Under the expanded steel floor of a treestand platform, a bar runs from back to front along the middle. Its rear end is welded to the flat front face of the rear frame tube, our datum. Its front end is welded to a bowed tube whose rear face is 643 mm away on the centre line and falls back toward the datum at 9 degrees on each side. Both tubes are 22 mm square, and the floor is welded to their tops and to the bar, so all the tops must be level. A hunter may put his full 1,335 N on one foot at mid-span. Welding shuts both ends before the platform is coated and baked. One is needed per stand, 10,000 a year.

I take the worst case, the whole 1,335 N on this bar alone: 1,335 x 642 / 4 = 214 N·m. Square S355 tube of 22 mm with a 1.5 mm wall has a section modulus of 727 mm³, which gives 295 MPa against a yield of 355. The same depth as the frame brings the tops level without packing.

The bar is sawn square at both ends, to 641.8 mm. Its front corners then touch the bow's two slopes, and the gap of little more than 1 mm between them is closed by the weld, so no shaped cut is needed.

A 3 mm vent lets hot air out during welding and baking. It is in one side wall, 100 mm from the rear end, away from mid-span and from the top and bottom walls that carry the bending.

The part in CadQuery (millimetres):

```python
"""Centre bar."""

from math import cos, radians, tan
import cadquery as cq

SLEEVE, MEDIUM = 29, 22
WALL = 1.5
CORNER = 3
VENT = 3  # in each tube that is shut at both ends
REAR_Y = 705
DECK_REAR = REAR_Y - MEDIUM
BOW_X, BOW_Y, BOW_ANGLE = 175, 45, 9
BOW_TIP = BOW_Y - BOW_X * tan(radians(BOW_ANGLE))
BAR_REAR = DECK_REAR - MEDIUM / 2  # front face of the rear frame tube, where the bar starts
BOW_BACK = BOW_TIP + MEDIUM / 2 / cos(radians(BOW_ANGLE))
CENTRE_BAR_L = BAR_REAR - BOW_BACK - MEDIUM / 2 * tan(radians(BOW_ANGLE))
BAR_VENT = (0, 0, 100)


def straight(w, r, length):
    """A length of stock along z."""
    return cq.Workplane("XY").rect(w, w).extrude(length).edges("|Z").fillet(r)


def vent(at):
    """A small hole through one wall."""
    return cq.Workplane("YZ", origin=at).circle(VENT / 2).extrude(SLEEVE)


bar = (
    straight(MEDIUM, CORNER, CENTRE_BAR_L)
    .cut(straight(MEDIUM - 2 * WALL, CORNER - WALL, CENTRE_BAR_L))
    .cut(vent(BAR_VENT))
)

result = bar
```
